- The removable upper handle of a trailer dolly, leaning 51.5° from vertical.
- Datum: the joint, where it butts against a stub of 38 × 25 × 2.5 mm tube, 38 mm wide across the dolly.
- A steel bar, 32 × 19 mm, lies inside both and reaches 85 mm past the joint. It has tapped M10 holes at 16 and 56 mm, and is drawn up against the upper wall by bolts from above.
- At the top, a 20 mm round crossbar is welded on. Its axis lies across the dolly, 636 mm from the joint.
- Loads at the crossbar: 400 N fore and aft, 150 N sideways, and 785 N straight down when someone leans on it.
- Outdoor use. 4,000 a year.

To carry on the stub's line and take the same bar, the handle is the same 38 × 25 × 2.5 tube. Leaning is the hardest case. Where the bar ends, 551 mm below the crossbar, 785 N gives 614 N across the tube, and 614 × 551 / 2,013 = 168 MPa. S355 takes that with room to spare.

Two 11 mm holes, 16 and 56 mm from the joint, go through the upper wall only. The bolts end in the bar, so the lower wall stays whole.

The top end is notched with a 20 mm cutter across the tube. That is exactly the bore's depth, so the cut removes only the side walls. The front and back walls run on to the crossbar's centreline and hold it from both sides for welding. The bar leaves only 1 mm in the 33 × 20 mm bore, and the crossbar fills its depth, so this must be precision tube with the inside weld seam trimmed. The tube is sawn, notched and drilled, and powder-coated once the crossbar is welded on.

CAD program (OpenSCAD, mm):

```openscad
// Handle tube.

$fn = 96;

handle_tube = [38, 25, 2.5];  // width, depth, wall
bolt_hole = 11;
handle_l = 636;
splice_bolts = [16, 56];  // from the joint
crossbar_d = 20;

eps = 0.01;

module rounded_rect(width, depth, r) {
    offset(r = r)
        square([width - 2 * r, depth - 2 * r], center = true);
}

// Welded steel tube along z.
module tube(section, length) {
    width = section[0];
    depth = section[1];
    wall = section[2];
    corner = 2 * wall;

    linear_extrude(height = length)
        difference() {
            rounded_rect(width, depth, corner);
            rounded_rect(width - 2 * wall, depth - 2 * wall, corner - wall);
        }
}

module bolt_holes() {
    for (z = splice_bolts)
        translate([0, -handle_tube[1] / 2 - eps, z])
            rotate([-90, 0, 0])
                cylinder(d = bolt_hole, h = handle_tube[1] / 2 + eps);
}

// notch for the crossbar
module notch() {
    translate([0, 0, handle_l])
        rotate([0, 90, 0])
            cylinder(d = crossbar_d, h = 2 * handle_tube[0], center = true);
}

difference() {
    tube(handle_tube, handle_l);
    bolt_holes();
    notch();
}
```
